Children wind a clockwork music box with this handle, which sits on a steel shaft at the back of the case.

Distances are from the shaft's shoulder, outward:
- Shaft: 3.9 mm in diameter up to the shoulder, then an M3 x 0.5 right-hand stub, 4 mm long. Its first 0.5 mm, next to the shoulder, is a plain neck of 2.675 mm diameter.
- Case: outer face at 4.05 mm, with an 8 mm hole round the shaft.
- Winding is clockwise, with up to 0.2 N m. While the tune plays, the handle turns back slowly with the shaft.
- Between the part that is gripped and the case, the gap must be under 5 mm or over 12 mm, for fingers. It should stick out as little as that allows.
- Small fingers must find a good grip, without sharp edges.
- It must look like bright metal. 50,000 a year.

A butterfly shape gives small fingers the most leverage. The two round wings span 21 mm; pressed 8 mm from the axis, 0.2 N m needs 12.5 N on each.

I choose the small gap, as the large one would make the key some 9 mm longer. The wings start 7.5 mm from the shoulder, which is 3.45 mm off the case. The stem is 5.4 mm thick, so it turns in the 8 mm hole with 1.3 mm all round.

Zinc die casting makes stem and wings in one shot, and nickel gives the bright face. The wings are 2.4 mm thick, with 0.4 mm chamfers and a 4 mm hole in each. Beside the stem, where they are only 5 mm high, the stress is at most about 12.5 x 6.5 / 4.5 = 18 MPa.

The M3 thread is tapped 4.8 mm deep, more than the stub's 4, so the key doesn't land on the stub's end. The mouth of the thread is bored out to 3.1 mm, 0.7 mm deep, so that the key seats on the shoulder: the thread, about 2.5 mm wide inside, would jam on the 2.675 mm neck, up to 0.5 mm short. This leaves 3.3 mm of thread on the stub, and a ring 0.4 mm wide that bears on the shoulder. Winding tightens it; threadlocker keeps it on when it is turned the other way.

CAD program (FreeCAD, mm):

```python
"""Key. z = 0 where it bears on the shaft's shoulder; outward from the case is -z."""

import math

import FreeCAD as App
import Part
from FreeCAD import Vector

KEY_THREAD = 4
KEY_D = 5.4
KEY_L = 12
KEY_TAP = KEY_THREAD + 0.8
MOUTH_D, MOUTH_L = 3.1, 0.7  # clears the plain neck at the shaft's shoulder


def turned(*profile):
    points = [Vector(x, 0, z) for x, z in profile]
    face = Part.Face(Part.makePolygon(points + points[:1]))
    return face.revolve(Vector(0, 0, 0), Vector(0, 0, 1), 360)


def tapped(x, y, top, d, pitch, depth):
    """A blind thread and the drilled hole under it."""
    r, end = (d - pitch) / 2, top - depth - 3 * pitch
    return turned(
        (0, top), (d / 2, top), (d / 2, top - depth), (r, top - depth), (r, end), (0, end - 0.6 * r)
    ).translated(Vector(x, y, 0))


cast = False

# two round wings joined by a straight web from z = -13.5 to z = -8.5
x_top = 6 - math.sqrt(4.5**2 - 3.5**2)
x_bottom = 6 - math.sqrt(4.5**2 - 1.5**2)
top_left, top_right = Vector(-x_top, -1.2, -8.5), Vector(x_top, -1.2, -8.5)
bottom_left, bottom_right = Vector(-x_bottom, -1.2, -13.5), Vector(x_bottom, -1.2, -13.5)
outline = Part.Wire(
    [
        Part.LineSegment(top_left, top_right).toShape(),
        Part.Arc(top_right, Vector(10.5, -1.2, -12), bottom_right).toShape(),
        Part.LineSegment(bottom_right, bottom_left).toShape(),
        Part.Arc(bottom_left, Vector(-10.5, -1.2, -12), top_left).toShape(),
    ]
)
wings = Part.Face(outline).extrude(Vector(0, 2.4, 0))
for x in (-6.3, 6.3):
    wings = wings.cut(Part.makeCylinder(2, 4.4, Vector(x, -2.2, -12), Vector(0, 1, 0)))
rims = [e for e in wings.Edges if e.BoundBox.YLength < 0.1]
wings = wings.makeChamfer(0.4, rims)

p = turned((0, 0), (KEY_D / 2, 0), (KEY_D / 2, -8.5), (1, -KEY_L), (0, -KEY_L)).fuse(wings)
p = p.removeSplitter()
if not cast:
    p = p.cut(tapped(0, 0, 0, 3, 0.5, KEY_TAP))
    p = p.cut(Part.makeCylinder(MOUTH_D / 2, MOUTH_L, Vector(0, 0, -MOUTH_L)))

result = p
Part.show(result)
```
